A loose spacer is needed on a divider's M5 screw, between a post that swivels and a nut that turns. The screw's axis crosses the post's axis, which is the datum; the post is 9.5 mm in diameter with a 5.8 mm cross hole. The leg's flat face runs 5.2 mm beside the screw's axis. The nut starts with a hub 8.5 mm across and 2.5 mm long, followed by a 17 mm disc that overlaps the leg's edge. At full opening that edge reaches 10.6 mm along the screw, and the disc must stay clear of it. The thrust is normally 20 N, and 360 N if the nut is forced. 10,000 a year, used with a film of oil.

Length comes from the disc. At 8.5 mm the sleeve puts it 4.75 + 8.5 + 2.5 = 15.75 mm from the post's axis, about 5 mm clear of the leg's edge.

The collar is 9.5 mm across, which passes the leg's face with 0.45 mm to spare and gives the hub a full flat face to turn on. The nose narrows to 7.8 mm. That still spans the post's 5.8 mm hole and meets the round post along a line 1 mm long on each side of it. The bore is 5.1 mm, a free fit on the screw.

I turn it from free-cutting steel 11SMnPb30, collar first, so that thrust face and bore are cut in one chucking and lie square. It is then blackened.

The model, in CadQuery:

```python
"""Sleeve. Its nose bears on the guide post, and the nut turns on its collar.

The origin lies on the screw's axis at the nose's face, 4.75 mm from the post's axis; Z runs towards the nut.
"""

import cadquery as cq

EDGE = 0.3  # broken edges
CLEARANCE_D = 5.1  # bore, free on the M5 screw
SLEEVE_D, SLEEVE_LENGTH, COLLAR_START = 9.5, 8.5, 5.3
NOSE_D, NOSE_ROOT_D, NOSE_LENGTH = 7.8, 9, 4.7

sleeve = (
    cq.Workplane("XZ")
    .polyline([
        (0, 0), (NOSE_D / 2, 0), (NOSE_ROOT_D / 2, NOSE_LENGTH), (SLEEVE_D / 2, COLLAR_START),
        (SLEEVE_D / 2, SLEEVE_LENGTH), (0, SLEEVE_LENGTH),
    ])
    .close()
    .revolve(360, (0, 0, 0), (0, 1, 0))
    .faces(">Z").edges().chamfer(EDGE)
    .faces(">Z").workplane().hole(CLEARANCE_D)
)

result = sleeve
```
